- Drives a robot's base rotation from a servo motor at 4:1.
- Datum: the motor's flange face; distances run away from the motor.
- Motor shaft: Ø35, 79 mm long, shoulder at 8 mm, key 10 x 8 x 56 from 16 to 72 mm, M12 thread in its end.
- Driven gear: module 3, 88 teeth, 20°, axis 165 mm away, teeth from 145 to 175 mm.
- Support: one 6011 bearing (55 x 90 x 18) from 52 to 70 mm. Its outer ring slides in the housing, so the motor alone sets the position along the axis.
- It goes in together with the motor, through a Ø82 bore.
- Torque 35 N m continuous, 105 peak, both ways, at up to 3,000 rpm in grease.
- 400 a year.

A ratio of 4 against 88 teeth fixes 22 teeth, and their Ø72 tips pass the Ø82 bore. The teeth are 34 mm wide, 2 mm more than the wheel at each side, so small errors in height do not shorten the contact.

Peak torque gives 105 / 0.033 = 3.2 kN at the teeth, 99 mm beyond the bearing's centre. The Ø55 seat round the Ø35 bore then bends with about 25 MPa. Gear and shaft are one piece of 16MnCr5, hobbed and case-hardened; bore, bearing seat and flanks are ground.

The bearing rests against a Ø62 shoulder and is kept by a circlip. The shaft's own Ø58 would be too low: its chamfer would leave a face of Ø57, the ring's 1.1 mm corner starts the ring's face at Ø57.2, and a 6011 asks for at least Ø61. So the shaft grows to Ø62 from 70 to 80 mm, which leaves a face of Ø61 inside the chamfer; that still leaves the hob 63 mm behind the teeth. A 20 mm web beyond the shaft's end takes an M12 screw, whose head is reached through a Ø20 bore from the toothed end.

If the keyway stopped in solid metal 6 mm short of that web, a slotting tool could not run out. So the Ø35 bore has a groove of Ø44 from 73 to 79 mm, just deeper than the keyway's corners at Ø42.8. It lies under the Ø62 shoulder, which leaves a wall of 9 mm.

CAD program (FreeCAD, mm):

```python
"""J1 pinion, which drives the base rotation. Z runs up toward the motor, whose flange face lies at z = 472; the brief's distances run down from there."""

import math
import FreeCAD as App
import Part
from FreeCAD import Vector

Z = Vector(0, 0, 1)
EDGE = 0.5
SNUG = 0.01
J1_BACKLASH = 0.07
ROOT_BLEND = 0.4
MOTOR_SHAFT = 35
MOTOR_SHAFT_LENGTH = 79
KEY_WIDTH, KEY_HEIGHT, KEY_SUNK = 10, 8, 5  # DIN 6885 A; sunk: depth in the shaft
SHAFT_SHOULDER = 8
B6011_BORE, B6011_WIDTH = 55, 18
KEY_PLAY = 0.3  # over a key's back
CIRCLIP_ROOT, CIRCLIP_GROOVE_WIDTH = 52, 2.15
J1_MODULE = 3
J1_PINION_TEETH = 22
J1_MOTOR_Z = 472
J1_PINION_BEARING_Z = 402
J1_GEAR_START, J1_GEAR_END = 295, 329
J1_CIRCLIP_Z = J1_PINION_BEARING_Z + B6011_WIDTH
J1_SHAFT_END = J1_MOTOR_Z - MOTOR_SHAFT_LENGTH
J1_PINION_END = J1_MOTOR_Z - SHAFT_SHOULDER - 1
# Steps along Z as (diameter, end)
# The step of 62 is the bearing's shoulder; the groove of 44 in the bore lets the slotting tool run out
J1_OUTSIDE = [(J1_MODULE * (J1_PINION_TEETH + 2), J1_GEAR_END), (58, J1_PINION_BEARING_Z - 10),
              (62, J1_PINION_BEARING_Z), (B6011_BORE + SNUG, J1_PINION_END)]
J1_INSIDE = [(20, J1_SHAFT_END - 20), (13.5, J1_SHAFT_END), (44, J1_SHAFT_END + 6), (MOTOR_SHAFT, J1_PINION_END)]


def contour(start, steps, bore=False):
    """(radius, z) along one side of a turned piece, with a chamfer on each edge that stands out."""
    sign, points = -1 if bore else 1, []
    for k, (d, end) in enumerate(steps):
        r, begin = d / 2, steps[k - 1][1] if k else start
        before, after = (sign * (d - steps[n][0]) / 2 if 0 <= n < len(steps) else 9 for n in (k - 1, k + 1))
        if bore and d < 15:  # a screw's hole in a web keeps its edges
            before = after = 0
        points += [(r - sign * EDGE, begin), (r, begin + EDGE)] if before > 2 * EDGE - 0.1 else [(r, begin)]
        points += [(r, end - EDGE), (r - sign * EDGE, end)] if after > 2 * EDGE - 0.1 else [(r, end)]
    return points


def involute(m, z, backlash, height, addendum=1.05):
    """Outline of a 20 degree spur gear with a tooth on +X."""
    alpha = math.radians(20)
    pitch = m * z / 2
    base, tip, root = pitch * math.cos(alpha), pitch + addendum * m, pitch - 1.25 * m

    def inv(a):
        return math.tan(a) - a

    def half(r):
        return (math.pi * m / 2 - backlash) / (2 * pitch) + inv(alpha) - inv(math.acos(min(1, base / r)))

    low = max(base, root + ROOT_BLEND)
    middle = (low + tip) / 2
    foot = half(low) + ROOT_BLEND / root
    edges = []
    for k in range(z):
        def at(r, a):
            turn = a + 2 * math.pi * k / z
            return Vector(r * math.cos(turn), r * math.sin(turn), height)

        edges += [
            Part.LineSegment(at(root, -foot), at(low, -half(low))).toShape(),
            Part.Arc(at(low, -half(low)), at(middle, -half(middle)), at(tip, -half(tip))).toShape(),
            Part.Arc(at(tip, -half(tip)), at(tip, 0), at(tip, half(tip))).toShape(),
            Part.Arc(at(tip, half(tip)), at(middle, half(middle)), at(low, half(low))).toShape(),
            Part.LineSegment(at(low, half(low)), at(root, foot)).toShape(),
            Part.Arc(at(root, foot), at(root, math.pi / z), at(root, 2 * math.pi / z - foot)).toShape(),
        ]
    return Part.Wire(edges)


# Turned blank, with its seam in a tooth gap and in the keyway
corners = contour(J1_GEAR_START, J1_OUTSIDE) + contour(J1_GEAR_START, J1_INSIDE, bore=True)[::-1]
section = Part.Face(Part.makePolygon([Vector(r, 0, z) for r, z in corners + corners[:1]]))
pinion = section.revolve(Vector(0, 0, 0), Z, 360)
pinion = pinion.rotated(Vector(0, 0, 0), Z, 180 / J1_PINION_TEETH)

# Tooth gaps
hob_start = J1_GEAR_START - 0.1
hob_length = J1_GEAR_END - J1_GEAR_START + 0.2
teeth = Part.Face(involute(J1_MODULE, J1_PINION_TEETH, J1_BACKLASH, hob_start)).extrude(Z * hob_length)
gaps = Part.makeCylinder(J1_MODULE * (J1_PINION_TEETH + 4) / 2, hob_length, Vector(0, 0, hob_start)).cut(teeth)
pinion = pinion.cut(gaps)

# Keyway
keyway_top = MOTOR_SHAFT / 2 - KEY_SUNK + KEY_HEIGHT + KEY_PLAY
keyway_start = J1_SHAFT_END + 3  # from within the groove
keyway = Part.makeBox(keyway_top, KEY_WIDTH, J1_PINION_END - keyway_start, Vector(0, -KEY_WIDTH / 2, keyway_start))
pinion = pinion.cut(keyway)

# Circlip groove
groove_base = Vector(0, 0, J1_CIRCLIP_Z)
groove = Part.makeCylinder(CIRCLIP_ROOT / 2 + 5, CIRCLIP_GROOVE_WIDTH, groove_base).cut(
    Part.makeCylinder(CIRCLIP_ROOT / 2, CIRCLIP_GROOVE_WIDTH, groove_base))
pinion = pinion.cut(groove)

result = pinion
Part.show(result)
```
